A tilting drone camera carries its own small servo. The servo's shaft has to be held still, so that the camera turns round it. One design must serve as the pivot on both sides of the camera; only the left side has the shaft. Distances run inward from the outer face of the supporting cheek, measured at its pilot hole.
- Cheek: 3.2 mm thick, bore 5.1 mm, with a 1.15 mm pilot hole 7.5 mm above the bore's axis.
- Camera wall: starts at 3.5 mm, 1.1 mm thick, bore 5.2 mm; it turns through 90 degrees.
- Servo shaft: 2.6 mm across with a flat 0.85 mm from its axis, from 3.6 to 5.9 mm. The servo's face lies at 5.9 mm.
- Servo stall torque: 20 mN m. Camera mass: 5 g.
- Room outside the cheek: 3 mm.
- Screw: thread-forming, 1.4 x 4 mm, with a head 2.7 mm across and 1.2 mm high.

The yearly need is 120,000.

The cap is at once a pivot and a torque arm. A 5 mm stub, 5.8 mm long, passes through the cheek and into the camera's wall, and ends just short of the servo. Its tip is chamfered to find both bores.

A D-shaped socket runs up the stub with 0.02 mm of play round the shaft. That alone would stop the shaft from spinning, but wouldn't hold it still: from flat to back the play is 0.04 mm, and the flat's edge is 0.98 mm from its middle, so the shaft could rock 0.04 / 0.98 = 0.041 rad, about 2.3 degrees either way, and the camera with it. So the socket's flat has two lengthwise crush ribs, 0.1 mm high and 0.4 mm wide, 0.7 mm either side of its middle. They take up the 0.04 mm, and the shaft crushes the other 0.06 mm as the cap is pressed on. Their first 0.2 mm slopes to let the shaft in, and they run on to the socket's floor, so that the mould's core pin draws out freely. On the side without a shaft the socket stays empty and the stub is a plain bearing, which lets one mould serve both sides.

The flange is 2.5 mm thick and reaches up to one screw. At 7.5 mm from the axis, the stall torque puts only 20 / 7.5 = 2.7 N on it. The screw's head sinks into the flange on a floor about 1 mm thick.

ABS carries these loads, with least to spare at the crush ribs: the shaft reaches 2.2 mm into the stub, which leaves 2 mm beyond the slope, and there the stall torque presses on one of them with 20 / (0.7 x 0.4 x 2) = 36 MPa, against a yield of about 40 MPa. The socket, stub and screw hole all lie along one direction, so a simple two-plate mould makes it.

The model, in CadQuery:

```python
"""Trunnion cap. Its inner face lies at z = 0, and z runs outward, away from the camera; the stub carries the camera, and on the left takes the servo's shaft."""

import math
import cadquery as cq

CLEAR = 1.65
HEAD_ROOM = 3.2
TRUNNION_D = 5
CHEEK_X, CAP_X, CAP_SCREW_Z = (11.3, 14.4), 17, 7.5


def belt(grow=0.0, z=0.0):
    """The outline round the stub's and the screw's circles, offset outward by grow."""
    r0, r1 = 4.4 + grow, 2.9 + grow
    sin = (r0 - r1) / CAP_SCREW_Z
    cos = math.sqrt(1 - sin**2)
    return (
        cq.Workplane("XY", origin=(0, 0, z))
        .moveTo(-r0 * cos, r0 * sin)
        .threePointArc((0, -r0), (r0 * cos, r0 * sin))
        .lineTo(r1 * cos, CAP_SCREW_Z + r1 * sin)
        .threePointArc((0, CAP_SCREW_Z + r1), (-r1 * cos, CAP_SCREW_Z + r1 * sin))
        .close()
        .val()
    )


thick = CAP_X - CHEEK_X[1] - 0.1
plate = cq.Solid.makeLoft([belt(0, 0), belt(-0.05, thick - 0.7), belt(-0.7, thick)], True)

trunnion_r = TRUNNION_D / 2
stub = (
    cq.Workplane("XZ")
    .polyline([
        (0, 0),
        (trunnion_r, 0),
        (trunnion_r - 0.055, -5.5),
        (trunnion_r - 0.295, -5.8),
        (0, -5.8),
    ])
    .close()
    .revolve(360, (0, 0), (0, 1))
)

# the socket for the servo's shaft, with its flat at y = 0.87
socket_r, flat = 1.3 + 0.02, 0.85 + 0.02
half_flat = math.sqrt(socket_r**2 - flat**2)
socket = (
    cq.Workplane("XY", origin=(0, 0, -6))
    .moveTo(-half_flat, flat)
    .threePointArc((0, -socket_r), (half_flat, flat))
    .close()
    .extrude(6.6)
)

cap = (
    cq.Workplane(obj=plate)
    .union(stub)
    .cut(socket)
    .faces(">Z")
    .workplane(origin=(0, CAP_SCREW_Z, thick))
    .cboreHole(CLEAR, HEAD_ROOM - 0.2, thick - 1.05)
)

# two crush ribs, 0.1 high on the socket's flat at y = 0.87, hold the shaft still; their ends slope to let it in
rib = (
    cq.Workplane("XY", origin=(0, 0.935, -5.8))
    .rect(0.16, 0.09)
    .workplane(offset=0.2)
    .rect(0.4, 0.33)
    .workplane(offset=6.3)
    .rect(0.4, 0.33)
    .loft(ruled=True)
)
for x in (-0.7, 0.7):
    cap = cap.union(rib.translate((x, 0, 0)))

result = cap
```
